This is the outer hood of a benchtop spin coater. It closes top and sides and carries the bowl. Datum: x from the centre line, y rearward from the case's front, z up from its underside, in mm.

- Chassis: side flanges 211 apart outside, with M3 nuts at y 37 and 221, z 8. Rear wall's outer face at y 238.5, 133 high, with M3 nuts at x −65, 0, 65, z 127.
- The wall is 2 thick and otherwise held only at the floor. A mains plug pushes it forward with 100 N at z 102.
- Control panel: 211 wide, 138 long, from y 9, z 0.5, leaning back 15°. Keys stand 5.5 proud and need shelter from knocks.
- Bowl mount: seat at z 136, centre y 145; spigot 19.6, three M3 screws from below on a 29.5 circle, one toward the rear.
- It lifts straight up for service.
- Earth: the case holds mains parts. The earth wire plugs onto a 6.3 mm steel tab, welded under the top at x −80, y 72. The steel bowl is earthed through its mount, whose foot is 38.4 across and needs bare metal under it.
- Solvent splashes; 500 a year.

The hood must come off upward, yet stiffen the rear wall. An inverted U of 1.5 mm DC01, laser cut, folded and powder coated, does both without tooling.

It is 215 wide outside, so 212 inside: 0.5 mm a side over the chassis for the coats and folds. Two screws a side hold it.

Left free, the wall would give about 1.2 mm at the plug: 100 × 102³ / (3 × 210,000 × 141), even without openings. So a lip 204 wide and 15 high folds down behind the wall and takes three screws. It leads the push into the hood's sides, which are stiff in that direction. Slots at the lip's ends relieve the fold.

The front edges follow the panel's 15° lean, about 9 mm ahead of it, so they stand further out than the keys. The lower front corners have a 10 mm radius. The top has a 20 mm hole for the spigot and three of 3.4 mm for its screws.

Powder insulates, and a loose mains wire could make hood and bowl live. So the earth tab is welded on before coating, and the tab and a patch 40 mm across under the bowl mount are masked. The patch is wider than the mount's foot, whose rim would otherwise stand on powder.

The part in CadQuery (millimetres):

```python
"""Cover. Its lip is screwed to the top of the rear wall, and leads a plug's push or pull into its sides."""

import math
import cadquery as cq

CLEAR = {3: 3.4, 4: 4.5, 5: 5.5}  # clearance holes
WIDTH, DEPTH, CASE_H = 215, 240, 136
SLOPE = 15
AXIS_Y = 145
COVER_T, COVER_BEND, NOSE_R = 1.5, 1.5, 10
COVER_HOLE = 20
LIP_W, LIP_H = 204, 15  # folded down behind the rear wall
LIP_SCREW_AT = [(x, CASE_H - 9) for x in (-65, 0, 65)]
SIDE_SCREW_Y, SIDE_SCREW_Z, SIDE_HOLE = (37, 221), 8, 3.8
COLLAR_PCD = 29.5

half, bend = WIDTH / 2, COVER_BEND + COVER_T
lean = (CASE_H - bend) * math.tan(math.radians(SLOPE))

section = (
    cq.Workplane("XY")
    .box(WIDTH, DEPTH, CASE_H, centered=(True, False, False))
    .edges("|Y and >Z")
    .fillet(bend)
    .faces("<Z or <Y or >Y")
    .shell(-COVER_T)
)
side = (
    cq.Workplane("YZ")
    .polyline([(0, 0), (DEPTH, 0), (DEPTH, CASE_H), (lean, CASE_H), (lean, CASE_H - bend)])
    .close()
    .extrude(WIDTH, both=True)
    .edges("|X and >Y and <Z")
    .fillet(COVER_T)
    .edges("|X and <Y")
    .fillet(NOSE_R)
)
side_holes = (
    cq.Workplane("YZ")
    .pushPoints([(y, SIDE_SCREW_Z) for y in SIDE_SCREW_Y])
    .circle(SIDE_HOLE / 2)
    .extrude(half, both=True)
)
top_holes = (
    cq.Workplane("XY", origin=(0, AXIS_Y, CASE_H))
    .circle(COVER_HOLE / 2)
    .polarArray(COLLAR_PCD / 2, 90, 360, 3)
    .circle(CLEAR[3] / 2)
    .extrude(-COVER_T)
)
notch = (
    cq.Workplane("XY", origin=(0, DEPTH, CASE_H))
    .rect(LIP_W + COVER_T, 2 * bend)
    .extrude(-COVER_T)
)
reliefs = (  # reliefs at the lip's ends
    cq.Workplane("XY", origin=(0, DEPTH, CASE_H))
    .rarray(LIP_W + COVER_T, 1, 2, 1)
    .slot2D(2 * bend + COVER_T, COVER_T, 90)
    .extrude(-COVER_T)
)
lip = (
    cq.Workplane("YZ")
    .moveTo(DEPTH, CASE_H - LIP_H)
    .lineTo(DEPTH, CASE_H - bend)
    .tangentArcPoint((-bend, bend))
    .lineTo(DEPTH - LIP_H, CASE_H)
    .lineTo(DEPTH - LIP_H, CASE_H - COVER_T)
    .lineTo(DEPTH - bend, CASE_H - COVER_T)
    .tangentArcPoint((COVER_BEND, -COVER_BEND))
    .lineTo(DEPTH - COVER_T, CASE_H - LIP_H)
    .close()
    .extrude(LIP_W / 2, both=True)
    .edges("|Y and <Z")
    .fillet(COVER_T)
)
lip_holes = (
    cq.Workplane("XZ", origin=(0, DEPTH, 0))
    .pushPoints(LIP_SCREW_AT)
    .circle(SIDE_HOLE / 2)
    .extrude(COVER_T)
)

cover = (
    section.intersect(side)
    .cut(side_holes)
    .cut(top_holes)
    .cut(notch)
    .cut(reliefs)
    .union(lip)
    .cut(lip_holes)
)

result = cover
```
